This is the upper half of a flight controller's box on a small indoor drone, 1,000 a year. It closes on a tray 40 mm square with 3.5 mm corners and 1.5 mm walls, whose rim is flush with the top of a 36 mm circuit board. The board has four 3.2 mm holes on a 30.5 mm square. Below each, the tray has a 2.4 mm passage with a screw seat 3.2 mm under the rim.

Plugs need these clear openings, upward from the rim:
- tail wall: 11 x 5.6 mm centred 4.5 mm left, and 7.6 x 5 mm centred 7 mm right;
- nose wall: 7.6 x 5 mm, central;
- left wall: 9 x 5 mm, central;
- right wall: 12 x 6 mm, central.

A battery strap passes 11.9 mm above the board, whose pressure sensor needs outside air.

ABS is light, takes tapping screws and moulds crisply at this size. To keep the tool simple, everything opens along one pull. Each port is a notch that runs out to the rim, so no slides are needed, and its sides lean over 3° so that the mould's halves can shut against them. The outer walls have 1° of draft.

At 9.5 mm high the cover stays 2.4 mm below the strap, and gives 8 mm of room over the board.

Four bosses, 4.4 mm across at the rim, stand on the board and hold it down. A 2.2 x 9.5 mm tapping screw from the tray's seat reaches 6.3 mm into each. The 1.9 mm pilot narrows slightly with depth, and ends at the roof, which stays whole above it.

Three slots 2.4 mm wide cross the roof's tail edge and let air in even when every port holds a plug.

The part in build123d (millimetres):

```python
"""Case cover."""

import math
from build123d import *

STACK = 30.5  # standard flight-stack hole square
STACK_HOLES = [(i * STACK / 2, j * STACK / 2) for i in (-1, 1) for j in (-1, 1)]
CASE = 40.0
CASE_CORNER = 3.5
CASE_WALL = 1.5
CASE_DRAFT = 1.0
COVER_H = 9.5
CASE_PILOT = 1.9
PORTS = {"motors": (270, -4.5, 11.0, 5.6), "radio": (270, 7.0, 7.6, 5.0), "power": (90, 0.0, 7.6, 5.0), "serial": (180, 0.0, 9.0, 5.0), "usb": (0, 0.0, 12.0, 6.0)}
VENTS, VENT_W, VENT_H = (-4.0, 0.0, 4.0), 2.4, 2.2
PORT_FLARE, VENT_DRAFT = 0.35, 4.0  # the mould's halves shut on the sides of ports and vents, which lean over 3 degrees
BASED = (Align.CENTER, Align.CENTER, Align.MIN)


def polar(r, angle):
    return r * math.cos(math.radians(angle)), r * math.sin(math.radians(angle))


def turned(point, angle):
    (c, s), (x, y) = polar(1, angle), point[:2]
    return (x * c - y * s, x * s + y * c, *point[2:])


def outline(corners):
    """A face through corners (x, y) or (x, y, radius)."""
    points, bends = [Vector(*c[:2]) for c in corners], []
    for k, corner in enumerate(corners):
        here, radius = points[k], corner[2] if len(corner) > 2 else 0
        back, on = (points[k - 1] - here).normalized(), (points[(k + 1) % len(points)] - here).normalized()
        half = math.radians(back.get_angle(on)) / 2
        run = radius / math.tan(half)
        crown = here + (back + on).normalized() * (radius / math.sin(half) - radius) if radius else None
        bends.append((here + back * run, crown, here + on * run))
    edges = []
    for (start, crown, end), following in zip(bends, bends[1:] + bends[:1]):
        if crown is not None:
            edges.append(Edge.make_three_point_arc(start, crown, end))
        edges.append(Edge.make_line(end, following[0]))
    face = Face(Wire(edges))
    return face if face.normal_at().Z > 0 else -face


def both_sides(corners):
    """The corners of a right half, and their mirror image."""
    return corners + [(-x, *rest) for x, *rest in reversed(corners)]


def turned_part(profile):
    """A solid of revolution about z from (radius, z) corners."""
    with BuildPart() as part:
        with BuildSketch(Plane.XZ):
            add(outline(profile))
        revolve(axis=Axis.Z)
    return part.part


def case_block(height, inset=0.0):
    """The drafted body of a case half from its rim at z = 0; with the wall as inset, the room inside."""
    with BuildPart() as block:
        with BuildSketch():
            RectangleRounded(CASE - 2 * inset, CASE - 2 * inset, CASE_CORNER - inset)
        extrude(amount=height - inset, taper=CASE_DRAFT)
        fillet(block.edges().group_by(Axis.Z)[-1], 0.5 if inset else 1.5)
    return block.part


def port_notch(angle, along, width, height):
    """An opening in a case half's wall, from its rim; it reaches past both faces of the wall."""
    with BuildPart() as notch:
        with BuildSketch(Plane(origin=turned((CASE / 2, along, 0), angle), x_dir=turned((0, 1, 0), angle), z_dir=turned((1, 0, 0), angle))):
            add(outline(both_sides([(width / 2 + PORT_FLARE, 0), (width / 2, height, 0.6)])))
        extrude(amount=CASE_WALL + 0.6, both=True)
    return notch.part


def cover_vents():
    """Three slots over the edge of the roof, toward the tail."""
    with BuildPart() as vents:
        with BuildSketch(Plane.XY.offset(COVER_H)):
            with Locations(*[(x, -CASE / 2) for x in VENTS]):
                RectangleRounded(VENT_W, 8, 0.5)
        extrude(amount=-VENT_H, taper=VENT_DRAFT)
    return vents.part


roof = COVER_H - CASE_WALL
with BuildPart() as cover:
    add(case_block(COVER_H))
    add(case_block(COVER_H, CASE_WALL), mode=Mode.SUBTRACT)
    with Locations(*STACK_HOLES):
        add(turned_part([(0, 0), (2.2, 0), (2.29, roof, 0.25), (2.56, roof), (2.56, roof + 0.3), (0, roof + 0.3)]))  # screw bosses
        Cone(CASE_PILOT / 2, CASE_PILOT / 2 - 0.09, roof, align=BASED, mode=Mode.SUBTRACT)
    for opening in PORTS.values():
        add(port_notch(*opening), mode=Mode.SUBTRACT)
    add(cover_vents(), mode=Mode.SUBTRACT)

result = cover.part
```
